Spacers for the body of a quadcopter with a 250 g limit. Six stand upright between its floor and its lid; two more lie across, between the plates that hold the camera.

What they must do:
- keep the plates 20 mm apart, all eight to the same length
- take an M3 screw in each end, with up to 6 mm of screw inside
- present a plain round 5 mm outside, because clip-on parts grip some of them
- survive repeated opening of the lid
- weigh no more than 8 g for the set of eight
- resist damp grass and look tidy, since they are in plain view

800 a year.

The mass limit picks the metal. One standoff has about 0.26 cm³ of material: 0.7 g in aluminium, so 5.6 g for eight. In steel the set would weigh about 16 g. Plastic would be lighter still, but its threads wear when the lid is opened often.

It is turned from 5 mm bar in 6061-T6, so the outside is the bar's own surface and only the ends need facing to length. The 2.5 mm tapping bore goes right through, which saves a little mass and lets chips out.

Each end is tapped M3 for 8 mm, 2 mm deeper than the longest screw reaches, so no screw bottoms before it clamps. The middle 4 mm stays unthreaded. The wall outside the thread is 1 mm. Ends are chamfered 0.2 mm, which keeps most of the face to bear on the plates. Anodising protects the surface and gives it colour.

The part in FreeCAD (millimetres):

```python
"""Standoff."""

import FreeCAD as App
import Part
from FreeCAD import Vector

STANDOFF_L = 20
STANDOFF_D = 5
STANDOFF_THREAD = 8  # tapped depth at each end
STANDOFF_BORE = 2.5  # tap drill of M3
STANDOFF_CHAMFER = 0.2

standoff = Part.makeCylinder(STANDOFF_D / 2, STANDOFF_L)
rims = [e for e in standoff.Edges if isinstance(e.Curve, Part.Circle)]
standoff = standoff.makeChamfer(STANDOFF_CHAMFER, rims)
standoff = standoff.cut(Part.makeCylinder(STANDOFF_BORE / 2, STANDOFF_L))
for z in (0, STANDOFF_L - STANDOFF_THREAD):
    standoff = standoff.cut(Part.makeCylinder(3 / 2, STANDOFF_THREAD, Vector(0, 0, z)))

result = standoff
Part.show(result)
```
